We need a mount for each corner caster under a welded cabinet frame: 4 per cabinet, 200 a year.

The caster's swivel axis is the datum. Its top plate is 73 mm square and 4 mm thick, with four 7 mm holes on a 58 mm square. Overhead, two 50 mm square steel tubes with 3 mm walls meet at the corner, their undersides level. One runs across the cabinet, centred 16 mm outboard of the axis. The other runs along it, centred 40 mm outboard. So some of the caster's holes lie under a tube and some don't.

The loaded cabinet weighs 455 kg. On an uneven floor two casters may carry it all, about 2.2 kN each. The wheel trails 36 mm behind the swivel axis, in any direction. Casters must be replaceable from below.

Three of the four caster holes come under a tube where no nut can be reached, so the thread has to be in the mount itself. A plain square of S235, 86 x 86 x 9.53 mm, is laser cut and welded under both tubes, then drilled and tapped M6 so that welding can't shift the holes.

The thickness suits the screw. An M6 x 12 through the 4 mm caster plate goes 8 mm deep, which is a full thread, and stops 1.5 mm short of the tube.

With the wheel trailing inward, its load stands 27 mm inside the cross tube's edge. Ignoring the other tube, 2230 N x 27 mm on a section 86 mm wide gives 46 MPa. The 86 mm side leaves 6.5 mm round the caster plate.

The model, in CadQuery:

```python
"""Caster pad."""

import cadquery as cq

CASTER_HOLES = 58
PAD, PAD_T = 86, 9.53


def plate(size, thickness, corner=5):
    return cq.Workplane("XY").rect(*size).extrude(thickness).edges("|Z").fillet(corner)


def make_caster_pad():
    # M6, tapped through
    return (
        plate((PAD, PAD), PAD_T)
        .faces(">Z")
        .workplane(origin=(0, 0, PAD_T))
        .rarray(CASTER_HOLES, CASTER_HOLES, 2, 2)
        .hole(6)
    )


result = make_caster_pad()
```
